Two cotters lock a tailstock's quill by wedging it down from above; this is the one that the lever's screw pulls. One is needed per tailstock, 3,000 a year.

The quill is hardened steel, 24.99 mm across. The cotters slide in a 16 mm cross bore, square to the quill, with its axis 17 mm above the quill's axis. Measured from the quill's centre plane toward this cotter, the bore ends blind at 20 mm and the tip of the M8 x 1.25 screw comes to 16.5 mm when locked. The opposite cotter starts 4.5 mm on the other side of the plane.

Normal pull is 2,000 N; a 150 N push on the 45 mm lever gives about 4,200 N. The cotter must not mark the quill, must not turn with the screw, and must come free with half a turn. It is greased at assembly and cannot be reached afterwards without taking out the quill.

Brass C360 is softer than the hardened quill, so it does not mark it, and it gives the steel screw a thread that does not gall. The piece is turned and tapped from bar, and the scallop is then milled.

At 15.9 mm it slides in the 16 mm bore. It is 13 mm long and starts 4.5 mm from the centre plane, which leaves a 9 mm gap between the cotters to draw up. It ends at 17.5 mm, so it has 2.5 mm to back away; half a turn frees 0.63 mm, shared between both cotters. The screw has 12 mm of thread in it.

The scallop has the quill's own radius, so contact is a surface and not a line. It is 2.6 mm deep at the inner end and touches the quill from about 21 to 44 degrees off its top. That slope turns the sideways pull into a downward push. The quill lying in the scallop also keeps the cotter from turning.

CAD program (FreeCAD, mm):

```python
"""Cotter nut. z runs outward from the inner end, which lies 4.5 mm from the quill's centre plane; +x points down, toward the quill."""

import FreeCAD as App
import Part
from FreeCAD import Vector

QUILL_PLAY = 0.01  # H6/g5: 0.007 to 0.029
EDGE = 0.5  # broken edges
BORE = 25
LOCK_RISE = 17
COTTER_D = 15.9
COTTER_GAP = 9
COTTER_NUT_L = 13
LOCK_THREAD = 8


def rim(part, d, z):
    """The round edge of that diameter at that height."""
    return [e for e in part.Edges if isinstance(e.Curve, Part.Circle) and abs(2 * e.Curve.Radius - d) < 0.001 and abs(e.Curve.Center.z - z) < 0.001]


length = COTTER_NUT_L
hole = LOCK_THREAD

piece = Part.makeCylinder(COTTER_D / 2, length)
piece = piece.makeChamfer(EDGE, rim(piece, COTTER_D, length))
piece = piece.cut(Part.makeCylinder(hole / 2, length + 2, Vector(0, 0, -1)))
quill = Part.makeCylinder(
    (BORE - QUILL_PLAY) / 2,
    COTTER_D,
    Vector(LOCK_RISE, -COTTER_D / 2, -COTTER_GAP / 2),
    Vector(0, 1, 0),
)
piece = piece.cut(quill)

result = piece.removeSplitter()
Part.show(result)
```
